We need a shaft that takes the drive from a worm wheel to a rack pinion outside the gearbox. Ten a year.

Everything counts from the gearbox's mounting face, plus going into the box:
- ball bearing 6004 (20 bore), 3 to 15
- worm wheel hub, 20 bore, 16 to 39
- ball bearing 6804 (20 bore), 39 to 46
- lip seal, 20 bore, −3 to 2
- pinion, 20 bore, −45 to −21, teeth centred at −39, pitch radius 25.4
- flanged plain bush, 15.06 bore, −79 to −70

Wheel and pinion each have a keyway for a 6 x 6 x 22 key. A set screw in the pinion's hub bears on its key and holds the pinion endways. The pinion is fitted last and comes off for service, over the shaft's free end. Torque is 36 Nm, and 50 Nm when the motor stalls. The box is greased; the length outside it sees spray and grit.

The shaft needs a hard surface under the lip and in the plain bush, and it stands in spray. Hardening stainless 420 gives both. It is turned from both ends, its key seats are milled, and then it is hardened and ground.

Inside the box it is 20, with a collar of 25 by 1 between the first bearing and the wheel, so each has a shoulder. Beyond the seal it drops to 19.97, and the pinion slides on and off by hand. At −46, just past the pinion, it steps to 15 for the bush.

That step is the thin place. At stall the tooth force is 50 / 0.0254 / cos 20° = 2.1 kN. The bush takes 1.2 kN of it, and 28 mm away that bends the 15 mm section to about 100 MPa.

Both key seats are 3.5 deep. Over a key's straight 16 mm, stall presses the seat with 5000 / (16 × 3.5) = 90 MPa.

CAD program (build123d, mm):

```python
"""Feed shaft."""

from build123d import *

LEAD_IN = 0.5
SLIP_PLAY = 0.03
WORM_Z = 22
LOWER_BEARING = (20, 42, 12)
UPPER_BEARING = (20, 32, 7)
LOWER_BEARING_Z, UPPER_BEARING_Z = 3, 39
CASE_FLOOR, CASE_H = LOWER_BEARING_Z + LOWER_BEARING[2], UPPER_BEARING_Z + UPPER_BEARING[2]
SPIGOT_H = 4
SHAFT_D = 20
COLLAR_D = 25
WHEEL_FACE = 12
WHEEL_Z = WORM_Z - WHEEL_FACE / 2
KEY_W = 6
KEY_L = 22
KEY_SEAT = 3.5
WHEEL_KEY = 27.5
FEED_KEY = -33
FEED_FACE = 12
CHEEK_Y = 33
PLATE_T = 6
PLATE_Y = CHEEK_Y + PLATE_T
IDLER_BUSH = (15, 17, 9, 23)
FEED_SHAFT_END = -2 * PLATE_Y
FEED_SHAFT_STEP = -PLATE_Y - FEED_FACE / 2 - 1


def outline(points, plane=Plane.XZ):
    with BuildSketch(plane) as sketch:
        Polygon(*points, align=None)
    return sketch.sketch


def output_shaft(end, key, journal=()):
    """The pinion slips on up to the seal. journal: the half section of a thinner end beyond it."""
    r, slip = SHAFT_D / 2, (SHAFT_D - SLIP_PLAY) / 2
    with BuildPart() as part:
        revolve(outline([*(journal or [(0, end)]), (slip - LEAD_IN, end), (slip, end + LEAD_IN), (slip, -SPIGOT_H - 1), (r, -SPIGOT_H), (r, CASE_FLOOR),
                         (COLLAR_D / 2, CASE_FLOOR), (COLLAR_D / 2, WHEEL_Z), (r, WHEEL_Z), (r, CASE_H - LEAD_IN), (r - LEAD_IN, CASE_H), (0, CASE_H)]), Axis.Z)
        with BuildSketch(Plane.YZ.offset(r - KEY_SEAT)):
            with Locations((0, WHEEL_KEY), (0, key)):
                SlotOverall(KEY_L, KEY_W, rotation=90)
        extrude(amount=KEY_SEAT, mode=Mode.SUBTRACT)
    return part.part


r, end = IDLER_BUSH[0] / 2, FEED_SHAFT_END

result = output_shaft(FEED_SHAFT_STEP, FEED_KEY, [(0, end), (r - LEAD_IN, end), (r, end + LEAD_IN), (r, FEED_SHAFT_STEP)])
```
